A stud receiver is held on the end of a hollow shaft by a large nut, like a pipe union. This part is what the nut draws on. It also keeps the nut from falling off when the receiver is taken away.

Distances run forward from the shaft's end face:
- The receiver's flange seats on that face, and nothing else may. It carries an outer thread M24 x 1 from 0 to 6.5, where the receiver's body begins.
- The nut goes on before this part. Its web lies between 3 and 6 when tight and has a 26.8 mm hole; behind the web is an M40 x 1 inner thread.
- The nut must turn freely until it bites.
- Worst pull on the joint: 395 N, when a stud sticks.
- It is screwed on from behind, in a space too deep for an ordinary spanner.

Make 400 a year.

The nut can't pass the receiver, so its shoulder has to be a separate ring that is screwed on after it. I turn it from brass C360 bar, front first.

The ring runs from 0.3 to 6.5. The 0.3 mm gap leaves the shaft's end to the receiver's flange alone; the front end stops against the receiver's body. The M24 thread so has its full 6.2 mm, and 395 N makes about 1 MPa on it. Thread lock must hold it there: the nut, as it is tightened, drags the ring the way that unscrews it, and 0.3 of a turn would bring it onto the shaft's end.

Its collar is 36 mm across, clear of the nut's M40 thread, and 2.7 thick. The nut's web bears on it from 26.8 outward. The neck in front is 26.5 mm, which the web turns on. Between collar and receiver the 3 mm web has 3.5 mm of room, so the nut spins freely until it draws.

Two 2.5 mm holes, 31 apart in the collar, take a pin spanner from behind. They are drilled in a jig.

The model, in CadQuery:

```python
"""Flange ring. Screwed on the flange behind the receiver nut, which it keeps captive.

Stations run forward along y, with the shaft's end face at 281. The solid's origin is in the ring's rear face, at 281.3.
"""

import cadquery as cq

BREAK = 0.3  # broken edge
COUPLER_Y = (130, 144)
SHAFT_Y = (COUPLER_Y[1], 281)
FLANGE_D, FLANGE_END, FLANGE_PEG_D, FLANGE_PEGS = 36, 284, 2.5, [(x, 0) for x in (-15.5, 15.5)]  # the ring that the receiver nut draws on
BOSS_M, BOSS_RING_D = 24, 26.5
RECEIVER_Y = (287.5, 333)

BOSS_RING_Y = SHAFT_Y[1] + BREAK

rear, front = BOSS_RING_Y, RECEIVER_Y[0]

# XZ faces rearward, so negative extrusions run forward along y
flange = cq.Workplane("XZ").circle(FLANGE_D / 2).extrude(rear - FLANGE_END).edges("%CIRCLE").chamfer(BREAK)
boss = cq.Workplane("XZ").circle(BOSS_RING_D / 2).extrude(rear - front).faces(">Y").edges().chamfer(BREAK)
bore = cq.Workplane("XZ").circle(BOSS_M / 2).extrude(rear - front)
pegs = cq.Workplane("XZ").pushPoints(FLANGE_PEGS).circle(FLANGE_PEG_D / 2).extrude(rear - FLANGE_END)

result = flange.union(boss).cut(bore).cut(pegs)
```
